Each wire shelf in our incubator slides on two of these, one per side. The shelf must draw out 200 mm without tipping, stop there, and come right out when lifted.

Datum: midway between two upright rails, on their front face. The rails are 320 mm apart, of 1.21 mm sheet, with slots 3 mm wide and 13 mm high and 8.8 mm free behind. The part goes in and out of them without tools.

The shelf is 388 mm deep. Its 6.35 mm side rods run 13 mm from the rail face, straight to 15 mm from the shelf's rear edge. Under it, 33 mm from the rail face, is a 2.5 mm stop wire whose front end lies 56 mm behind the datum when the shelf is home.

A full shelf weighs 161 N. The parts are autoclaved and meet ethanol. Six per cabinet, 6,000 a year.

A plain ledge would let the shelf tip once its middle passed the end, so this is a channel. The ledge ends 158 mm from the middle. At 200 mm draw the load hangs 42 mm beyond it, and the upper lip holds the rod's rear down with 80.5 x 42 / 137 = 25 N.

The channel is 9.35 mm high inside, 3 mm more than the rod. That play lets the stop wire rise over the ear that stops it at 200 mm. The ledge is 18 mm wide, the lip 10 mm.

The web's ends turn towards the rails and form hooks. They reach 3 mm up behind the sheet above each slot, so they must be tilted out. Even if the neck took the whole moment it would see 91 x 13.2 / 21.5 = 56 MPa.

Both ends are alike, with an ear each, so one piece fits left and right. It is 1.21 mm 304. The channel is too narrow for a press brake, and 6,000 a year carry a progressive die.

The model, in FreeCAD:

```python
"""Shelf bracket. A channel: its upper lip keeps the drawn shelf level, and an ear of its ledge stops it. The origin is on the sills of the rails' slots."""

import FreeCAD as App
import Part
from FreeCAD import Vector

T_STIFF = 1.21
ROD = 6.35
RAIL_SPAN = 320
RAIL_SLOT = (3, 13)
LEDGE_UP, BRACKET_OFF, LEDGE_W, KEEPER_W, SHELF_PLAY = 1, 8, 18, 10, 3
STOP_EAR = (14, 14)


def fold(corners, t, span):
    """Sheet folded square round its outside corners b and c, lying inside them, over a span."""
    a, b, c, d = corners
    along = (c - b).normalize() * t
    inward = (a - b).normalize() * t
    inside = [b + along + inward, c - along + inward]
    outline = [a, b, c, d, d - along, inside[1], inside[0], a + along, a]
    sheet = Part.Face(Part.makePolygon(outline)).extrude(span)
    for bends, radius in ((inside, t), ([b, c], 2 * t)):
        middles = [p + span * 0.5 for p in bends]
        edges = [e for e in sheet.Edges if any(e.CenterOfMass.distanceToPoint(m) < 0.01 for m in middles)]
        sheet = sheet.makeFillet(radius, edges)
    return sheet


def about(length):
    return -length / 2, length / 2


t, y, web, top = T_STIFF, (RAIL_SPAN + T_STIFF) / 2, -BRACKET_OFF, RAIL_SLOT[1]
low, high = LEDGE_UP - t, LEDGE_UP + ROD + SHELF_PLAY + t

start, end = about(2 * y - 4 * t)
channel = fold(
    [Vector(x, start, z) for x, z in [(web - LEDGE_W, low), (web + t, low), (web + t, high), (web - KEEPER_W, high)]],
    t, Vector(0, end - start, 0))
flanges = fold(
    [Vector(px, py, low + 2 * t) for px, py in [(-1, y), (web, y), (web, -y), (-1, -y)]],
    t, Vector(0, 0, high - low - 4 * t))

# hooks that are tilted in and fill the slots, so that they can't lift out
profile = [(-5, -8), (0, -8), (0, 0), (2, 0), (5, 6), (5, top + 3), (t + 0.2, top + 3), (t + 0.2, top - 1), (-1, high - 2 * t), (-5, high - 2 * t)]
hooks = []
for side in (-y, y - t):
    points = [Vector(x, side, z) for x, z in profile]
    hooks.append(Part.Face(Part.makePolygon(points + points[:1])).extrude(Vector(0, t, 0)))

ear_x = web - LEDGE_W - STOP_EAR[0]
ears = [Part.makeBox(STOP_EAR[0], STOP_EAR[1], t, Vector(ear_x, middle - STOP_EAR[1] / 2, low))
        for middle in about(2 * y - 4 * t - STOP_EAR[1])]

bracket = channel.multiFuse([flanges] + hooks + ears).removeSplitter()
ear_corners = [e for e in bracket.Edges if abs(e.CenterOfMass.x - ear_x) < 0.01 and abs(e.Length - t) < 0.01]
bracket = bracket.makeFillet(3, ear_corners)

result = bracket
Part.show(result)
```
